The main half of a toy's gearbox carries the motor and one end of every shaft. Datum in mm: X forward, Y up, Z to the right from the toy's middle.

- Body: room X -10.7 to 11.2, Y 1.3 to 27.9; ribs hold the box at Z ±5.1.
- Crank shaft at (-3, 9.4): its 4.0 journal runs from Z -5.5 to a shoulder at -8.15. A foot may load it with 20 N at Z -16.
- Steel pins, 1.0 across, centred on Z 0: 10 long at (3.23, 13.76), 8 long at (-2.15, 19.13). Gears on them end at Z -3.65 and -1.8; wheels are 12.4 across.
- Motor at (6.44, 6.87): 6.0 across, 12 long, face at Z -4.8, pinion 4.2 across.
- Cover: joins at Z 3.9 with 1.4 pegs, 2.5 long, at (-8.6, 25.6) and (9.1, 3.6).
- Two 0.6 leads need strain relief.

100,000 a year.

The gears depend on 7.6 mm centres, so one ABS moulding, parted on its rim, holds the motor and one seat for each shaft and keeps their spacing in one tool.

The motor's sleeve grips over only 2.8 mm, at 5.92 mm bore; the rest widens to 6.2 mm, so the motor starts straight. The crank runs in a 6.2 mm tube that reaches to Z -8, which spreads the foot's load. Pin seats are blind, so the cover traps the pins. The long pin passes the 1.1 mm floor, and a boss behind it closes its seat. The spacer under the upper gear has a flat, so that the first wheel's tips pass 0.4 mm away.

The cover's pegs are 28.2 mm apart, and that pitch varies between mouldings. One seat is a 1.35 mm square and locates. The other is a slot, 1.35 x 1.7 mm, pointing at the square, and takes up the variation. Two jaws 0.45 mm apart pinch the leads.

The model, in FreeCAD:

```python
"""Gear case."""

import math

import FreeCAD as App
import Part
from FreeCAD import Vector

WALL = 1.3
DRAFT, RIB_DRAFT = 1.0, 0.6
PLAY = 0.2  # running fits, on the diameter
GAP = 0.1  # seats, on each side
FLOAT = 0.15  # faces that slide past each other, on each side
GRIP, PEG_GRIP = 0.08, 0.05  # press fits in ABS, on the diameter: lighter on the thin ones
LEAD = 0.3  # lead-in chamfers
EDGE = 0.3
TORSO_H = 29.2
BACK_D, FRONT_D = 12.0, 12.5
WIRE_Z = 24.0
MODULE, PINION_TEETH, WHEEL_TEETH = 0.4, 8, 30
CENTRES = MODULE * (PINION_TEETH + WHEEL_TEETH) / 2
WHEEL_W = 1.2
PINION_W = 2.1
THRUST = 0.3
SPACER_D, SPACER_FLAT = 2.8, 1.0
STAGE_PITCH = (THRUST + WHEEL_W + PINION_W + GAP) / 2
CRANK_X, CRANK_Z = -3.0, 9.4
FRONT_ANGLE, TOP_ANGLE, MOTOR_ANGLE = 35.0, 135.0, -65.0
CASE_HALF, CASE_WALL, CASE_R = 5.0, 1.1, 2.0
CASE_PEG_D, CASE_PEG_L, CASE_POST_D = 1.4, 2.5, 3.4
PEG_SEAT_W, PEG_SLOT_L, PEG_SEAT_R = CASE_PEG_D - PEG_GRIP, 1.7, 0.5
PIN_D, FRONT_PIN_L, TOP_PIN_L, PIN_BOSS = 1.0, 10.0, 8.0, 0.9  # ISO 2338 dowels, shut in blind seats
JOURNAL_D = 4.0
TUBE_D = 6.2
TUBE_END = 8.0
MOTOR_D = 6.0
MOTOR_FACE, SLEEVE_L, MOTOR_LAND, PINION_HOLE_D = -4.8, 6.0, 2.8, 5.2
CLEAT_X, CLEAT_L, CLEAT_H, CLEAT_GAP = 2.0, 3.0, 2.0, 0.45


def polar(length, angle):
    return Vector(length * math.cos(math.radians(angle)), length * math.sin(math.radians(angle)), 0)


def lean(length, angle=DRAFT):
    return length * math.tan(math.radians(angle))


CRANK_AT = Vector(CRANK_X, CRANK_Z, 0)
FRONT_PIN_AT = CRANK_AT + polar(CENTRES, FRONT_ANGLE)
TOP_PIN_AT = FRONT_PIN_AT + polar(CENTRES, TOP_ANGLE)
MOTOR_AT = FRONT_PIN_AT + polar(CENTRES, MOTOR_ANGLE)
CASE_IN = CASE_HALF - CASE_WALL
CASE_BACK, CASE_FRONT = WALL + GAP - BACK_D, FRONT_D - WALL - GAP
CASE_LOW, CASE_HIGH = WALL + 3 * GAP, TORSO_H - WALL - 3 * GAP
CASE_PEGS = [(CASE_BACK + CASE_R, CASE_HIGH - CASE_R), (CASE_FRONT - CASE_R, CASE_LOW + CASE_R)]
FIRST_WHEEL = FLOAT + GAP + THRUST - CASE_IN
BOTH = (1, -1)
UP = Vector(0, 0, 1)


def rect(x0, x1, y0, y1, z, radius):
    """The wire of a rectangle with round corners at the level z."""
    r = radius
    return Part.Wire([
        Part.makeLine(Vector(x0 + r, y0, z), Vector(x1 - r, y0, z)),
        Part.makeCircle(r, Vector(x1 - r, y0 + r, z), UP, 270, 360),
        Part.makeLine(Vector(x1, y0 + r, z), Vector(x1, y1 - r, z)),
        Part.makeCircle(r, Vector(x1 - r, y1 - r, z), UP, 0, 90),
        Part.makeLine(Vector(x1 - r, y1, z), Vector(x0 + r, y1, z)),
        Part.makeCircle(r, Vector(x0 + r, y1 - r, z), UP, 90, 180),
        Part.makeLine(Vector(x0, y1 - r, z), Vector(x0, y0 + r, z)),
        Part.makeCircle(r, Vector(x0 + r, y0 + r, z), UP, 180, 270),
    ])


def drafted(at, diameter, z, length, angle=DRAFT):
    """A round boss or hole from the level z, up or down by length; it narrows by the draft toward its end."""
    r, height = diameter / 2, abs(length)
    return Part.makeCone(r, r - lean(height, angle), height, at + Vector(0, 0, z), Vector(0, 0, length))


def socket(diameter, depth, lead=LEAD, draft=0.0):
    """The room of a hole along Z with a lead-in at its mouth; with draft it narrows from there."""
    r = diameter / 2
    points = [(0, 0), (r + lead, 0), (r, lead), (r - lean(depth, draft), depth), (0, depth), (0, 0)]
    profile = Part.Face(Part.makePolygon([Vector(x, 0, z) for x, z in points]))
    return profile.revolve(Vector(0, 0, 0), UP, 360)


def jaws(gap, height, length):
    """Two jaws along X that hang from the plane XY and pinch a wire between them; their mouth is flared."""
    jaw = [(0, 0), (0, 2 * LEAD - height), (LEAD, -height), (WALL, -height), (WALL, 0), (0, 0)]
    parts = []
    for side in BOTH:
        profile = Part.makePolygon([Vector(-length / 2, side * (gap / 2 + y), z) for y, z in jaw])
        parts.append(Part.Face(profile).extrude(Vector(length, 0, 0)))
    return parts


def case_outline(z, inset=0.0):
    return rect(CASE_BACK + inset, CASE_FRONT - inset, CASE_LOW + inset, CASE_HIGH - inset, z, CASE_R - inset)


def case_room():
    low = case_outline(-CASE_IN, CASE_WALL + lean(2 * CASE_IN, RIB_DRAFT))
    room = Part.makeLoft([case_outline(CASE_IN, CASE_WALL), low], True, True)
    return room.makeFillet(EDGE, [e for e in room.Edges if e.CenterOfMass.z < -CASE_IN + EDGE])


def pin_seat(length):
    """A blind seat for so much of a gear pin, with end play."""
    return socket(PIN_D + GAP / 2, length + GAP, LEAD / 2)


def peg_seat(length):
    """The room for a peg of the cover, with a lead-in; its flats grip the round peg, and its length lies along X."""
    lead = LEAD / 2
    sections = []
    for z, flare in ((0, lead), (lead, 0), (CASE_PEG_L + LEAD, 0)):
        x, y = length / 2 + flare, PEG_SEAT_W / 2 + flare
        sections.append(rect(-x, x, -y, y, z, PEG_SEAT_R + flare))
    return Part.makeLoft(sections, True, True)


part = Part.makeLoft(
    [case_outline(CASE_IN), case_outline(-CASE_HALF, lean(CASE_IN + CASE_HALF, RIB_DRAFT))], True, True)
room = case_room()
for x, y in CASE_PEGS:
    room = room.cut(drafted(Vector(x, y, 0), CASE_POST_D, CASE_IN, -2 * CASE_IN, -RIB_DRAFT))
part = part.cut(room)

# A square seat locates the cover; across the diagonal, a slot that points at it keeps the cover from turning
square, slot = (Vector(x, y, CASE_IN) for x, y in CASE_PEGS)
diagonal = math.degrees(math.atan2(slot.y - square.y, slot.x - square.x))
down = App.Rotation(Vector(1, 0, 0), 180)
for at, length in ((square, PEG_SEAT_W), (slot, PEG_SLOT_L)):
    seat = peg_seat(length)
    seat.Placement = App.Placement(at, App.Rotation(UP, diagonal) * down)
    part = part.cut(seat)

# Bearing tube, motor sleeve, and the boss behind the front pin
part = part.fuse(drafted(CRANK_AT, TUBE_D, -CASE_HALF, CASE_HALF - TUBE_END))
bearing = socket(JOURNAL_D + PLAY, TUBE_END - CASE_IN, LEAD / 2, RIB_DRAFT)
part = part.cut(bearing.translated(CRANK_AT + Vector(0, 0, -TUBE_END)))
mouth = MOTOR_FACE - SLEEVE_L
part = part.fuse(drafted(MOTOR_AT, MOTOR_D + 2 * CASE_WALL + 2 * PLAY, -CASE_HALF, mouth + CASE_HALF, RIB_DRAFT))
sleeve = socket(MOTOR_D + PLAY, SLEEVE_L - MOTOR_LAND, LEAD / 2, 2)
part = part.cut(sleeve.translated(MOTOR_AT + Vector(0, 0, mouth)))
part = part.cut(Part.makeCylinder((MOTOR_D - GRIP) / 2, MOTOR_LAND, MOTOR_AT + Vector(0, 0, MOTOR_FACE - MOTOR_LAND)))
part = part.cut(drafted(MOTOR_AT, PINION_HOLE_D, MOTOR_FACE, -CASE_IN - MOTOR_FACE, 2))
part = part.fuse(drafted(FRONT_PIN_AT, SPACER_D, -CASE_HALF, -PIN_BOSS))

# A cleat pinches both leads, so that a pull doesn't reach the motor
for jaw in jaws(CLEAT_GAP, CLEAT_H, CLEAT_L):
    part = part.fuse(jaw.translated(Vector(CLEAT_X, WIRE_Z, -CASE_HALF)))

# The spacer under the second cluster has a flat toward the first wheel, whose tips pass it by 0.4
top = FIRST_WHEEL + STAGE_PITCH - THRUST - GAP
spacer = Part.makeCylinder(SPACER_D / 2, top + CASE_IN)
spacer = spacer.cut(
    Part.makeBox(SPACER_D - SPACER_FLAT, 2 * SPACER_D, top + CASE_IN, Vector(SPACER_FLAT, -SPACER_D, 0)))
spacer = spacer.transformed(
    App.Placement(TOP_PIN_AT - Vector(0, 0, CASE_IN), App.Rotation(UP, TOP_ANGLE - 180)).toMatrix())
part = part.fuse(spacer)
part = part.fuse(Part.makeCylinder(SPACER_D / 2, FLOAT, FRONT_PIN_AT - Vector(0, 0, CASE_IN)))
part = part.removeSplitter()
for at, length, mouth in ((FRONT_PIN_AT, FRONT_PIN_L, FLOAT - CASE_IN), (TOP_PIN_AT, TOP_PIN_L, top)):
    seat = pin_seat(mouth + length / 2)
    seat.Placement = App.Placement(at + Vector(0, 0, mouth), down)
    part = part.cut(seat)

result = part.removeSplitter()
Part.show(result)
```
